In a drone's parachute launcher a spring lifts a piston. Until release, a rod under the piston is held by a latch, and on the ground also by a safety pin. Design the rod.

Heights in mm from the launcher's underside, piston latched:
- Piston: flat underside at 54. An M3 screw comes down through it and reaches 7 mm further.
- The rod runs in a 6.5 mm guide hole, countersunk to 8.8 mm at its mouth at 22, and must find it again each time the launcher is cocked. The piston's play then lets the rod's tip stray 1.7 mm off centre.
- Latch: a plate from 7.7 to 9.2 with a keyhole, 4 mm slot and 8 mm hole. It slides in sideways and stops the rod from rising.
- To cock it, the piston is pushed 1.5 mm lower, and the latch must then move freely.
- Safety pin: 1.6 mm wire, crosswise, just under a boss whose face is at -0.5.
- Pull: 134 N. Outdoors. 120 a year.

The rod is 6 mm across, which leaves play in its guide and passes the latch's 8 mm hole with 1 mm all round. It runs from the piston at 54 down to -5.5, far enough below the boss for the pin.

The latch needs a groove. A 3.5 mm neck fits its 4 mm slot, and 134 N over that section is only 14 MPa. The groove starts at 7.7, so its lower shoulder rests against the plate when latched. It is 4 mm high: with the piston pushed 1.5 mm down, about 1 mm is free above the plate and rather more below, so the latch slides without rubbing.

A 2 mm cross hole at -2 takes the safety pin close under the boss, so the piston can hardly rise if the latch opens. The tip has a 1 mm chamfer, which with the guide's countersink finds the hole from up to 2.4 mm off centre. The top is threaded M3, 9 mm deep.

It is turned from 6 mm bar in stainless 303, which machines freely and will not rust in the latch, then tumbled to take burrs off the groove.

The model, in CadQuery:

```python
"""Piston stem. The latch lies in its groove, and the safety pin in the hole through its tail"""

from math import cos, radians, sin
import cadquery as cq

POST_TAP = 9
CHUTE_FLOOR = 16
CHUTE_FLOOR_T = 6
SPRING_L = 32
STEM_D, STEM_NECK, STEM_Z, STEM_GROOVE = 6, 3.5, -5.5, 4  # with the piston on its stop, the groove clears the latch by 1 mm above and 1.5 mm below
CROSS_HOLE_Z, CROSS_HOLE_D, CROSS_HOLE_ANGLE = -2, 2, 130  # the safety pin crosses the stem under the base
LATCH_Z = 7.7


def polar(r, angle):
    return r * cos(radians(angle)), r * sin(radians(angle))


SPRING_Z = CHUTE_FLOOR + CHUTE_FLOOR_T
PISTON_Z = SPRING_Z + SPRING_L

r, top = STEM_D / 2, PISTON_Z
stem = (
    cq.Workplane("XZ")
    .polyline([(0, STEM_Z), (r - 1, STEM_Z), (r, STEM_Z + 1), (r, LATCH_Z), (STEM_NECK / 2, LATCH_Z), (STEM_NECK / 2, LATCH_Z + STEM_GROOVE), (r, LATCH_Z + STEM_GROOVE), (r, top), (0, top)])
    .close()
    .revolve(360, (0, 0, 0), (0, 1, 0))
    .faces(">Z").workplane().hole(2 * 1.5, POST_TAP)
    .faces(">Z").workplane().hole(2 * 1.25, POST_TAP + 1.5)
)

cross_hole = (
    cq.Workplane(cq.Plane(origin=(0, 0, CROSS_HOLE_Z), xDir=(0, 0, 1), normal=(*polar(1, CROSS_HOLE_ANGLE), 0)))
    .circle(CROSS_HOLE_D / 2)
    .extrude(STEM_D, both=True)
)

result = stem.cut(cross_hole)
```
